Between a robot's roll shaft and its wrist housing, 390 mm apart on one axis, sits the forearm. Its rear end mates with the shaft's 136 mm spigot and sixteen M10 screws on a 166 mm circle, which come from the shaft's side; its front end mates with the housing's 180 mm bore and fourteen M12 threads on a 218 mm circle, seven above and seven below at 20° steps. In each joint a 10 mm dowel stands on the bolt circle, on the side away from the hatch, 12 mm deep in the forearm. A 24 mm cable runs through the middle, and a fitter must reach it from the side, through a hatch that a 3 mm plate closes, 184 × 102 mm, with four M4 screws at 116 × 74 mm. On the hatch's side, 293 mm from the rear, calibration needs a flat of 52 × 36 mm, 86 mm off the axis; on the other side, at the rear, a mark meets one on the elbow housing at zero roll. With the loaded gripper held out level, the forearm bends with about 4,000 N m at the rear and 3,500 N m 143 mm further on, in any roll position, and the roll drive twists it with up to 2,600 N m; 300 a year, in an oily hall.

Bending can come from any side as the forearm rolls, so a round tube is the right section, and it leaves the middle free for the cable. It is about 190 mm across.

The rear end is thick enough to take the M10 threads. The front has a 24 mm flange, 242 mm across; its screws pass forward from behind, outside the tube, where a key reaches them. A spigot there centres the wrist.

The side opening, about 138 × 54 mm, is centred 143 mm from the rear. A flat pad, 15 mm thick, frames it and takes the hatch screws. Beside it the bending stress is about 13 MPa with the opening on the pulled side, so strength doesn't set the wall; I keep it at 11 to 15 mm along most of the tube for stiffness and a sound casting. The calibration flat, milled after casting, thins it to about 4 mm in a patch of 52 × 36 mm; the bending stress there is about 11 MPa.

Ductile iron is sand-cast around one core. Both ends are then turned, so spigot, bore and faces run true to the roll axis.

The part in build123d (millimetres):

```python
"""Forearm: x runs forward along the roll axis, with the rear face at x = 255; z is up, and the side opening looks toward -y."""

import math
from functools import cache
from typing import NamedTuple
from build123d import *

STOCK = 3  # on the machined end faces of the casting
DRAFT = math.tan(math.radians(1.1))
SHEET = 3
POINT = math.tan(math.radians(20))  # drill point of 140 degrees
PITCH = {3: 0.5, 4: 0.7, 5: 0.8, 6: 1, 8: 1.25, 10: 1.5, 12: 1.75, 16: 2, 20: 2.5, 24: 3}
CLEAR = {3: 3.4, 4: 4.5, 5: 5.5, 6: 6.6, 8: 9, 10: 11, 12: 13.5, 16: 17.5}
HEAD = {3: (5.5, 2.5), 4: (7, 3), 5: (8.5, 4), 6: (10, 5), 8: (13, 6), 10: (16, 8), 12: (18, 10), 16: (24, 14)}  # ISO 4762: head, key
PX = (1, 0, 0)
NX = (-1, 0, 0)
PY = (0, 1, 0)
NY = (0, -1, 0)
PZ = (0, 0, 1)
FOREARM_R, FOREARM_START, FOREARM_END, WRIST_R, WRIST_FLANGE = 96, 255, 645, 121, 24
HATCH_X, HATCH_L, HATCH_H, HATCH_Y = 398, 186, 104, -74


def plane(at, out):
    """The face through at that looks toward out; its x is the product's x, or y if it looks along x."""
    out = Vector(out).normalized()
    along = Vector(PY) if abs(out.X) > 0.7 else Vector(PX)
    return Plane(at, x_dir=along - out * along.dot(out), z_dir=out)


def level(axis, height):
    return {"X": Plane.YZ.offset(height), "Y": Plane.XZ.offset(-height), "Z": Plane.XY.offset(height)}[axis]


def polar(radius, angle):
    return radius * math.cos(math.radians(angle)), radius * math.sin(math.radians(angle))


def ring(at, out, circle, angles):
    """Points on a bolt circle: at these angles, or so many evenly, straddling the centre lines."""
    angles = [(k + 0.5) * 360 / angles for k in range(angles)] if isinstance(angles, int) else angles
    return [plane(at, out).from_local_coords(polar(circle / 2, a)) for a in angles]


def shifted(points, way, by):
    return [Vector(p) + Vector(way) * by for p in points]


def oblong(u0, u1, v0, v1, r):
    """The corner circles of a rounded rectangle or a slot."""
    return list(dict.fromkeys([(u0 + r, v0 + r, r), (u1 - r, v0 + r, r), (u1 - r, v1 - r, r), (u0 + r, v1 - r, r)]))


def outline(circles, grow=0.0):
    """The face inside a band that runs anticlockwise round circles (u, v, r); a negative radius is a hollow bend."""
    circles = [(Vector(u, v), r + grow) for u, v, r in circles]
    if len(circles) == 1:
        return Face(Wire.make_circle(circles[0][1], Plane(circles[0][0])))
    pairs = list(zip(circles, circles[1:] + circles[:1]))
    normals = [math.degrees(math.atan2((b - a).Y, (b - a).X) - math.acos((r - s) / (b - a).length)) for (a, r), (b, s) in pairs]
    edges = []
    for k, ((a, r), (b, s)) in enumerate(pairs):
        start, end = normals[k - 1], normals[k]
        sweep = (end - start) % 360 if r > 0 else -((start - end) % 360)
        edges.append(Edge.make_three_point_arc(*(a + polar(r, start + sweep * t) for t in (0, 0.5, 1))))
        edges.append(Edge.make_line(a + polar(r, end), b + polar(s, end)))
    return Face(Wire(edges))


def lofted(axis, sections, ruled=True):
    """A solid through sections (height, circles, grow)."""
    with BuildPart() as body:
        loft([level(axis, height) * outline(circles, grow) for height, circles, grow in sections], ruled=ruled)
    return body.part


def boss(axis, circles, *heights, edge=0, draft=DRAFT, grow=0.0):
    """A drafted body from its root to its top, or from end through parting to end, with its free edges rounded."""
    root = heights[len(heights) - 2]
    with BuildPart() as body:
        add(lofted(axis, [(h, circles, grow - draft * abs(h - root)) for h in heights]))
        if edge:
            ends = [f for f in body.faces().filter_by(level(axis, 0)) if abs(getattr(f.center(), axis) - root) > 0.01]
            fillet([e for f in ends for e in f.edges()], edge)
    return body.part


def spun(profile, at=(0, 0, 0), out=PZ):
    """A body of revolution from corners (r, z), or (r, z, radius) where one is rounded."""
    face = plane(at, out)
    with BuildPart() as body:
        with BuildSketch(Plane(at, x_dir=face.x_dir, z_dir=-face.y_dir)) as half:
            add(Face(Wire.make_polygon([p[:2] for p in profile])))
            for r, z, radius in (p for p in profile if len(p) == 3):
                fillet(half.vertices().sort_by_distance((r, z))[0], radius)
        revolve(axis=Axis(at, out))
    return body.part


class Holes(NamedTuple):
    """Holes whose mouths, or screw seats, lie at these points of a face that looks toward out."""
    name: str
    at: list
    out: tuple
    d: float
    depth: float
    pitch: float = 0  # tapped
    reamed: bool = False
    sink: tuple = (0, 0)  # counterbore or spot face: diameter, height above the mouth

    @property
    def drill(self):
        """Diameter and full depth of the drilled hole."""
        if self.pitch:
            return round((self.d - self.pitch) * 10 + 0.01) / 10, self.depth + 2.5 * self.pitch
        return (self.d - 0.3, self.depth + 0.5) if self.reamed else (self.d, self.depth)

    def cutter(self):
        (core, deep), (wide, high) = self.drill, self.sink
        profile = [(0, -deep - POINT * core / 2), (core / 2, -deep), (core / 2, -self.depth), (self.d / 2, -self.depth), (self.d / 2, 0)]
        profile += [(wide / 2, 0), (wide / 2, high), (0, high)] if wide else [(0, 0)]
        return spun(list(dict.fromkeys(profile)))


class Seat(NamedTuple):
    """A milled bore, or with no depth a round face; it clears all metal up to above."""
    name: str
    at: list
    out: tuple
    d: float
    depth: float = 0
    lead: float = 0
    above: float = STOCK + 2
    island: float = 0  # a spigot that is left standing
    bored: bool = False  # a fit that lies too deep for a lead-in

    @property
    def fit(self):
        return bool(self.lead or self.bored)

    def cutter(self):
        r, inner = self.d / 2, self.island / 2
        mouth = [(r, -self.lead), (r + self.lead, 0), (r, 0)] if self.lead else []
        return spun([(inner, -self.depth), (r, -self.depth), *mouth, (r, self.above), (inner, self.above)])


class Flat(NamedTuple):
    """A milled face, or the floor of a pocket, with round corners."""
    name: str
    at: list
    out: tuple
    w: float
    h: float
    r: float = 32
    above: float = STOCK + 2

    def cutter(self):
        with BuildPart() as cut:
            extrude(outline(oblong(-self.w / 2, self.w / 2, -self.h / 2, self.h / 2, self.r)), self.above, dir=PZ)
        return cut.part


def tapped(name, at, out, size, depth, **more):
    return Holes(name, at, out, size, depth, PITCH[size], **more)


def cleared(name, at, out, size, wall, sunk=0):
    """Clearance holes through a wall, counterbored or spot-faced by sunk."""
    return Holes(name, at, out, CLEAR[size], wall + 1, sink=(HEAD[size][0] + 2, sunk) if sunk else (0, 0))


def under(holes, wall, size, depth):
    """The tapped holes that lie under clearance holes."""
    return tapped(holes.name, shifted(holes.at, holes.out, -wall), holes.out, size, depth)


def dowelled(at, out, d=10):
    """The two reamed holes of dowels that stand across a joint: in the face that looks toward out, and in its mate."""
    return [Holes("dowel holes", at, way, d, d + 2.5, reamed=True) for way in (out, tuple(-v for v in out))]


def witness(at, out):
    """One of the two marks that stand in line when their axis is at zero"""
    return Holes("witness mark", [at], out, 4, 4)


def machine(features):
    """Cuts the features from the piece that is being built."""
    add([plane(at, feature.out) * cutter for feature in features for cutter in [feature.cutter()] for at in feature.at], mode=Mode.SUBTRACT)


SHAFT_SCREWS = cleared("shaft screws", ring((FOREARM_START - 20, 0, 0), NX, 166, 16), NX, 10, 20)
SHAFT_DOWEL = dowelled(ring((FOREARM_START, 0, 0), NX, 166, [0]), NX)
WRIST_SCREWS = cleared("wrist screws", ring((FOREARM_END - WRIST_FLANGE, 0, 0), NX, 218, [s * 90 + 20 * k for s in (1, -1) for k in range(-3, 4)]), NX, 12, WRIST_FLANGE)
WRIST_DOWEL = dowelled(ring((FOREARM_END, 0, 0), NX, 218, [0]), NX)
HATCH_SCREWS = cleared("hatch screws", [(HATCH_X + x, HATCH_Y - SHEET, z) for x in (-58, 58) for z in (-37, 37)], NY, 4, SHEET)
SHAFT_PILOT, WRIST_PILOT = 136, 180
FOREARM_CUTS = [
    WRIST_SCREWS,
    Seat("rear face", [(FOREARM_START, 0, 0)], NX, 2 * FOREARM_R + 10),
    Seat("flange back", [(FOREARM_END - WRIST_FLANGE, 0, 0)], NX, 2 * WRIST_R + 10, island=2 * FOREARM_R + 5),
    Seat("shaft pilot", [(FOREARM_START, 0, 0)], NX, SHAFT_PILOT, 8, 1, 1),
    under(SHAFT_SCREWS, 20, 10, 19), SHAFT_DOWEL[0],
    Seat("spigot end", [(FOREARM_END + 5, 0, 0)], PX, WRIST_PILOT + 20),
    Seat("wrist face", [(FOREARM_END, 0, 0)], PX, 2 * WRIST_R + 10, above=10, island=WRIST_PILOT - 0.1),
    WRIST_DOWEL[1],
    Flat("hatch recess", [(HATCH_X, HATCH_Y, 0)], NY, HATCH_L, HATCH_H, 46, above=26),
    Flat("calibration recess", [(548, -86, 0)], NY, 52, 36, 18, above=14),
    under(HATCH_SCREWS, SHEET, 4, 9),
    witness((FOREARM_START + 10, FOREARM_R + 1, 0), PY),
]


@cache
def forearm_skin():
    back, flange, end = FOREARM_START - STOCK, FOREARM_END - WRIST_FLANGE - 2, FOREARM_END + STOCK
    return spun([(0, back), (FOREARM_R + 1, back), (FOREARM_R + 1, 490, 40), (FOREARM_R - 3, 512, 40), (FOREARM_R, flange - 1, 2), (WRIST_R, flange, 3), (WRIST_R, end),
                 (WRIST_PILOT / 2 + 4, end), (WRIST_PILOT / 2 + STOCK, end + 5), (0, end + 5)], out=PX)


@cache
def forearm_room():
    with BuildPart() as room:
        add(spun([(0, FOREARM_START - 40), (62, FOREARM_START - 40), (62, FOREARM_START + 26, 10), (83, FOREARM_START + 52, 10), (81, FOREARM_END + 45), (0, FOREARM_END + 45)], out=PX))
        add(boss("Y", oblong(HATCH_X - 108, HATCH_X + 108, -70, 70, 30), -100, HATCH_Y + 15, edge=6), mode=Mode.SUBTRACT)
        add(boss("Y", oblong(HATCH_X - 70, HATCH_X + 70, -28, 28, 28), -125, -40))
    return room.part


with BuildPart() as forearm:
    add(forearm_skin())
    add(forearm_room(), mode=Mode.SUBTRACT)
    machine(FOREARM_CUTS)

result = forearm.part
```
